This screw carries a hand knob's rotation through a lock and a counter to a carriage. Positions are in mm along its axis, from the drive block's outer face towards the carriage.

- Knob, bore 10: −74.5 to −57.5, driven through an M4 set screw at −63. A cap closes its bore at −74.
- Counter shaft, bore 10: −55 to −21.2.
- Lock jaws, bore 10: −20.5 to 0.
- Guide bush, bore 10: 0.2 to 15.2.
- Nut, Tr10x2 right hand: works between 40 and 109.5.
- Two collars with the same thread: 112 to 120 and 130 to 138. Both go on from the far end. Plastic bushes, bore 10, lie between them.
- The screw must end before 140.
- Load: 700 N either way between nut and collars, which must not turn the screw; 1.5 Nm at the knob against the lock.
- Dry, dusty, unlubricated.
- 2,000 a year; we cannot roll threads.

Every plain neighbour has a 10 mm bore, so one bar ground to 9.95 mm fits them all with 0.05 mm of clearance. Stainless 303 cuts freely and needs no oil against rust.

The thread is cut on the lathe, since we cannot roll it. It runs from 28 mm to the end at 138 mm, so nut and collars can all be run on from there. A relief 4 mm wide and 7.3 mm in diameter, just under the 7.5 mm root, gives the tool its run-out. A 1.35 mm chamfer brings the threaded end below the root, so the thread starts cleanly.

The lead angle is atan(2 / 9π) = 4.05°. At a friction of 0.15 on 15° flanks the friction angle is about 8.8°, so the load cannot turn the screw. Stress at the root is 700 / 44 mm² = 16 MPa.

The other end stays plain for the jaws to grip. A milled flat, 13 mm long and 0.5 mm deep, takes the knob's set screw. Tumbling breaks the crests' edges, which would otherwise scrape the plastic bushes.

The model, in build123d:

```python
"""Lead screw."""

from math import radians, tan
from build123d import *

EDGE = 0.5
FIT = 0.05
GAP = 0.1
SCREW_D, LEAD, ROOT_D, FLANK, ROOT_W = 10, 2, 7.5, 15, 0.6  # cut into a relief, where the trade rolls it
JOURNAL, THREAD_DEPTH = SCREW_D - FIT, (SCREW_D - ROOT_D) / 2
SCREW_FROM, THREAD_FROM, SCREW_TO, RELIEF_W = -72, 28, 138, 4  # plain from the drive block to the knob
FLAT_L, FLAT_DEPTH = 13, 0.5  # for the knob's set screw
KNOB_SET_ANGLE = 42
THREAD_SHIFT = LEAD * KNOB_SET_ANGLE / 360  # of the lead screw's grooves, on the side of its flat
UP = (Align.CENTER, Align.CENTER, Align.MIN)


def thread_turn(root_d, root_w, way):
    """One turn of the Tr10x2 groove, which opens outward (way 1) or inward (-1)."""
    root, rise = root_d / 2, THREAD_DEPTH + EDGE
    mouth = root_w / 2 + rise * tan(radians(FLANK))
    with BuildPart() as groove:
        with BuildLine():
            Helix(LEAD, LEAD, root)
        with BuildSketch(Plane.XZ):
            Polygon((root, root_w / 2), (root, -root_w / 2), (root + way * rise, -mouth), (root + way * rise, mouth), align=None)
        sweep(is_frenet=True)
    return groove.part


turn = thread_turn(ROOT_D, ROOT_W, 1)
with BuildPart() as screw:
    with Locations((0, 0, SCREW_FROM)):
        Cylinder(JOURNAL / 2, SCREW_TO - SCREW_FROM, rotation=(0, 0, 90), align=UP)
    chamfer(screw.edges().sort_by(Axis.Z)[0], EDGE)
    chamfer(screw.edges().sort_by(Axis.Z)[-1], THREAD_DEPTH + GAP)
    with BuildSketch(Plane.XY.offset(THREAD_FROM)):
        Circle(SCREW_D)
        Circle(ROOT_D / 2 - GAP, mode=Mode.SUBTRACT)
    extrude(amount=-RELIEF_W, mode=Mode.SUBTRACT)
    with Locations((JOURNAL / 2, 0, SCREW_FROM)):
        Box(2 * FLAT_DEPTH, SCREW_D, 2 * FLAT_L, mode=Mode.SUBTRACT)
    with Locations([(0, 0, z - THREAD_SHIFT) for z in range(THREAD_FROM - LEAD, SCREW_TO + LEAD, LEAD)]):
        add(turn, mode=Mode.SUBTRACT)

result = screw.part
```
